- Covers the outer face of a sloping brace on an instrument frame, and offers a closed way for extra leads.
- Datum: the brace's lower tip, measured along the brace.
- Brace: face 40 mm wide and 828 mm long, wall 3.5 mm thick, with M4 threads on its middle line at 108 and 674 mm.
- To be hidden: two 13.5 mm access holes on the middle line, at 20 and 60 mm.
- At the tip a second cover, 16 mm thick, lies on the underside of the neighbouring brace. The two should meet in a flush corner. A plastic cap 4 mm thick closes this strip's lower end.
- Loads: hands steadying the frame.
- Dry rooms; 50 pieces a year.

A hollow section of 40 x 16 mm matches the brace's width and the neighbour's thickness. It is extruded in 6063-T6 and sawn to 806 mm. The lower end stands 12 mm past the tip, so with its 4 mm cap it ends flush with the 16 mm cover round the corner. The upper end stops 34 mm short of the brace's end and stays open for leads. A plain cap makes the way a dead end: it shuts it below, and a lead put in at the top cannot come out. The cap's designer is therefore asked for an 8 mm hole right through it, on the middle line and 8.25 mm from the strip's back, which is the middle of the 11.5 mm high way. It lets out a lead up to 7 mm thick, and the strip needs no opening of its own.

Inside there is a way of 30 x 11.5 mm. The front wall is 2 mm thick, the back 2.5 mm. Each side carries a groove, 4 mm wide and 3 mm deep, and the front has two fine seams 20 mm apart.

The screws bear on the back wall, inside, so they clamp solid metal and cannot crush the hollow. A 7.5 mm hole in the front lets the M4 head through, and a 4.5 mm hole in the back takes the shank. An M4 x 8 screw then passes right through the brace's 3.5 mm wall.

The model, in CadQuery:

```python
"""Long strip. A 40 x 16 conduit on a brace's outer face, along z; its back is y = 0."""

import cadquery as cq

CLEAR = {2: 2.4, 3: 3.4, 4: 4.5, 5: 5.5, 6: 6.6, 8: 9}
CELL = 40
SEAM = 0.5
STRIP_T = 16
LONG_STRIP = (-12, 794)
STRIP_SCREW = 120
STRIP_SEAMS = 20


def strip_screws(span):
    return span[0] + STRIP_SCREW, span[1] - STRIP_SCREW


span = LONG_STRIP
length = span[1] - span[0]
end = cq.Plane(origin=(0, 0, span[0]))

screws = [(0, z) for z in strip_screws(span)]

strip = (
    cq.Workplane(end)
    .center(0, -STRIP_T / 2)
    .rect(CELL, STRIP_T)
    .extrude(length)
    .edges("|Z and >Y")
    .fillet(1)
    .edges("|Z and <Y")
    .fillet(2)
)

# grooves along both sides
grooves = (
    cq.Workplane(end)
    .pushPoints([(-CELL / 2, -8), (CELL / 2, -8)])
    .rect(2 * 3, 4)
    .extrude(length)
)

# V-shaped seams along the front
seams = (
    cq.Workplane(end)
    .pushPoints([(-STRIP_SEAMS / 2, -STRIP_T), (STRIP_SEAMS / 2, -STRIP_T)])
    .polygon(4, 2 * SEAM)
    .extrude(length)
)

# the conduit's bore
bore = (
    cq.Workplane(end)
    .center(0, (2 - STRIP_T - 2.5) / 2)
    .rect(CELL - 10, STRIP_T - 2 - 2.5)
    .extrude(length)
    .edges("|Z")
    .fillet(1)
)

strip = strip.cut(grooves).cut(seams).cut(bore)

# screws from the front: the head passes the front wall, the shank the back
strip = (
    strip.copyWorkplane(cq.Workplane("XZ", origin=(0, -STRIP_T, 0)))
    .pushPoints(screws)
    .cboreHole(CLEAR[4], 7.5, 5)
)

result = strip
```
